Eight lines, from 4 to 11 mm thick, leave an energy chain on a gantry robot's moving carriage and need a fixed point before they part toward motors, switches and oil distributors. They arrive side by side in an upright band 67 mm high, whose middle is 80 mm above the carriage's flat steel top plate. The lower five run on level; the top three soon turn upward. The carriage speeds up at 1.5 m/s² and stops at 2 m/s², so only the lines' own weight and tug act here. A fitter must be able to add or change a single line. The hall is oily. One per machine, so 60 a year.

The band reaches from about 46 to 114 mm above the top plate, so I want an upright wall a little taller than that, with places to tie each line. An angle bent from one sheet gives wall and foot together.

The wall is 135 mm high and 120 mm wide. Two columns of five 6 mm holes, 96 mm apart, run from 38 to 126 mm up, so they start below the lowest line and end above the highest. Ties through them grip the five level lines twice and the three that turn off once. In the column that all eight lines pass, four ties hold one to three lines each, so cutting one loosens only those few, and they are tied again together.

The foot is 38 mm deep, with two M6 screws 90 mm apart; the lines pass well above their heads. The loads are small, and 4 mm S235 keeps the wall from flapping. Holes and outline are laser-cut flat, then it takes one bend. Tumbling takes the sharp edges off before it is painted black.

CAD program (build123d, mm):

```python
"""Cable plate."""

from typing import NamedTuple
from build123d import *

UP = (0, 0, 1)
RIGHT = (1, 0, 0)
BACK = (0, 1, 0)
HANGING = (Align.CENTER, Align.CENTER, Align.MAX)
CLEARANCE = {5: 5.5, 6: 6.6, 8: 9, 10: 11, 12: 13.5, 16: 17.5}
COUNTERBORE = {6: 11, 8: 14, 10: 18, 12: 20}
COUNTERSINK = 2.24  # head of ISO 10642, in diameters
LEAD_IN = 0.5


class Holes(NamedTuple):
    """Like holes: their mouths, the way these look, and what the holes are for."""

    at: list
    out: tuple
    d: float
    depth: float
    kind: str = "plain"  # plain, tapped, reamed or bored
    screw: int = 0
    seat: float = 0  # depth of a counterbore
    sunk: bool = False
    blind: bool = False
    pitch: float = 0

    @property
    def drilled(self):
        """How deep the drill's full diameter goes."""
        return self.depth + self.blind * (2.5 * self.pitch or 0.5)


def clear(screw, at, out, depth, flush=False, **more):
    """Clearance holes; flush: counterbored for the socket head."""
    return Holes(at, out, CLEARANCE[screw], depth, screw=screw, **{"seat": flush * (screw + 0.5), **more})


def facing(point, out):
    """A place at the point, with its z along out."""
    return Location(Plane(point, z_dir=out))


def grid(xs, ys, z):
    return [(x, y, z) for x in xs for y in ys]


class Folded(NamedTuple):
    """A sheet piece: the middle line of its section in x and z, and where it starts and ends along y."""

    line: list
    t: float
    y: tuple

    @property
    def radius(self):
        return 1.5 * self.t


BRACKET_T = 4
Z_BRACKET = Folded([(-38, BRACKET_T / 2), (-BRACKET_T / 2, BRACKET_T / 2), (-BRACKET_T / 2, 100)], BRACKET_T, (-95, 95))
CABLE_PLATE = Z_BRACKET._replace(line=[*Z_BRACKET.line[:2], (-BRACKET_T / 2, 135)], y=(-60, 60))
CABLE_PLATE_HOLES = {"foot": clear(6, grid([-26], (-45, 45), BRACKET_T), UP, BRACKET_T),
                     "ties": Holes([(0, y, z) for y in (-48, 48) for z in (38, 60, 82, 104, 126)], RIGHT, 6, BRACKET_T)}


def drill(table):
    """Cuts the holes into the part that is being built."""
    for holes in table.values() if isinstance(table, dict) else table:
        with Locations(*[facing(p, holes.out) for p in holes.at]):
            r = holes.d / 2
            Cylinder(r, holes.depth, align=HANGING, mode=Mode.SUBTRACT)
            if holes.blind:
                Cylinder(r - (holes.pitch or 0.2) / 2, holes.drilled, align=HANGING, mode=Mode.SUBTRACT)
            if holes.seat:
                Cylinder(COUNTERBORE[holes.screw] / 2, holes.seat, align=HANGING, mode=Mode.SUBTRACT)
            if holes.sunk or holes.kind in ("reamed", "bored"):
                mouth = COUNTERSINK * holes.screw / 2 if holes.sunk else r + LEAD_IN
                Cone(r, mouth, mouth - r, align=HANGING, mode=Mode.SUBTRACT)


def folded_section(sheet):
    """The section at the sheet's first y."""
    with BuildSketch(Plane.XZ.offset(-sheet.y[0])) as sketch:
        with BuildLine():
            FilletPolyline(*sheet.line, radius=sheet.radius + sheet.t / 2)
        trace(line_width=sheet.t)
    return sketch.sketch


sheet = CABLE_PLATE
holes = CABLE_PLATE_HOLES

with BuildPart() as part:
    extrude(folded_section(sheet), sheet.y[1] - sheet.y[0], dir=BACK)
    drill(holes)

result = part.part
```
